Inside each drive wheel, two 6004 bearings (20 x 42 x 12) are pressed in from either side against a shoulder in the hub. The shoulder is 8 mm wide with a bore of 36 mm. We need the distance piece between the inner rings, whose outside diameter is 27 mm.

A nut on the 20 mm axle, tightened to 40 N m on an M12 thread, clamps the inner rings and this piece in one stack. It must not touch the outer rings or the seals, which turn.

The wheel is built on the bench, long before the axle goes in. Once the second bearing is pressed home nobody can reach the piece, yet the axle must still slide through it. 300 a year.

Its length is that of the shoulder, 8 mm, so that clamping the inner rings doesn't load the balls sideways. The ring is 26 mm outside, inside the inner rings' 27 mm, with a bore of 20.25 mm for the axle.

Forty newton metres on M12 make roughly 17 kN. With 0.4 mm chamfers the end faces keep about 150 mm², so they see some 110 MPa, which free-cutting steel takes.

A plain ring would drop by several millimetres in the 36 mm bore and block the axle. So it has a collar of 35 mm, which keeps it within 0.5 mm of the axis, and the axle's chamfered end finds its way. The collar is 4 mm wide and centred, 2 mm clear of both bearings.

It is turned from bar in two set-ups and blackened.

The part in build123d (millimetres):

```python
"""Bearing spacer."""

from build123d import *

BREAK = 0.4
BEARING_W = 12
BEARING_LIP = 36
BEARING_Z = (2, 22)  # from the hub's inner face
BEARING_GAP = BEARING_Z[1] - BEARING_Z[0] - BEARING_W  # the hub's shoulder between the outer rings, and the spacer between the inner ones
SPACER_D = 26
SPACER_BORE = 20.25
SPACER_COLLAR = (BEARING_LIP - 1, 4)  # keeps the bearing spacer within 0.5 of the axis until the axle comes
LOW = (Align.CENTER, Align.CENTER, Align.MIN)


def make_ring(bore, outside, length, lead=0.0):
    with BuildPart() as ring_:
        Cylinder(outside / 2, length, align=LOW)
        Hole(bore / 2)
        if lead:
            chamfer(ring_.edges().filter_by(GeomType.CIRCLE), lead)
    return ring_.part


blank = make_ring(SPACER_BORE, SPACER_D, BEARING_GAP, BREAK)
with BuildPart() as spacer:
    add(blank)
    with BuildSketch(Plane.XY.offset(BEARING_GAP / 2)):
        Circle(SPACER_COLLAR[0] / 2)
        Circle(SPACER_BORE / 2, mode=Mode.SUBTRACT)
    extrude(amount=SPACER_COLLAR[1] / 2, both=True)

result = spacer.part
```
